In a toggle clamp, two links push on the arm from either side. This part joins them to it.

- Arm: 20 mm thick, with a plain bush of 18 mm bore and 20 mm length.
- Links: one on each side, 6 mm thick, with 12 H7 bores. They turn together, 71 degrees against the arm.
- At their other end the links are held 20.3 mm apart; they must stay parallel.
- Crank plates run outside the links, with inner faces 34.3 mm apart.
- Force: 7.6 kN across the axis, shared equally by the links.
- There is no room for nuts or clips, and the pivot is open to welding dust.
- Yearly need: 400.

With only 34.3 mm between the crank plates, the links have to be held by the pin itself. I make it a stepped pin and press a link onto each end.

The ends are 12.04 mm for the press. The shoulders stand 20.3 mm apart, matching the links' other end, so the links stay parallel and the arm keeps 0.3 mm of end play. Overall length is 32.3 mm, flush with the links and 1 mm clear of each crank plate.

It is turned from C45. The 17.96 mm journal is induction-hardened and ground to run in the bush. The weakest place is the step: 3.8 kN acting 3 mm out gives 11.4 N m, about 67 MPa in bending on the 12 mm end. Lead chamfers of 0.5 mm start the links straight.

The model, in OpenSCAD:

```openscad
// Link pin.

$fn = 96;

RUN = 0.04;  // play of a journal, off the shaft
PRESS = 0.04;  // interference
PIVOT_END_PLAY = 0.3;  // of the links on the arm
LEAD = 0.5;
BREAK = 0.3;
LINK_JOURNAL = 18;
PIN_D = 12;  // pin ends, before the interference
ARM_T = 20;
LINK_T = 6;
LINK_GAP = ARM_T + PIVOT_END_PLAY;
LINK_OUT = LINK_GAP / 2 + LINK_T;

// A turned piece, from points [diameter, z] of half its section.
module turned(points) {
    rotate_extrude()
        polygon([for (p = points) [p[0] / 2, p[1]]]);
}

// Points [diameter, z] of one end of a symmetric piece, followed by those of the other end.
function both_ends(points) = concat(
    points,
    [for (i = [len(points) - 1 : -1 : 0]) [points[i][0], -points[i][1]]]
);

shoulder = LINK_GAP / 2;
fit = PIN_D + PRESS;
journal = LINK_JOURNAL - RUN;

turned(both_ends([
    [0, LINK_OUT],
    [fit - 2 * LEAD, LINK_OUT],
    [fit, LINK_OUT - LEAD],
    [fit, shoulder],
    [journal - 2 * BREAK, shoulder],
    [journal, shoulder - BREAK]
]));
```
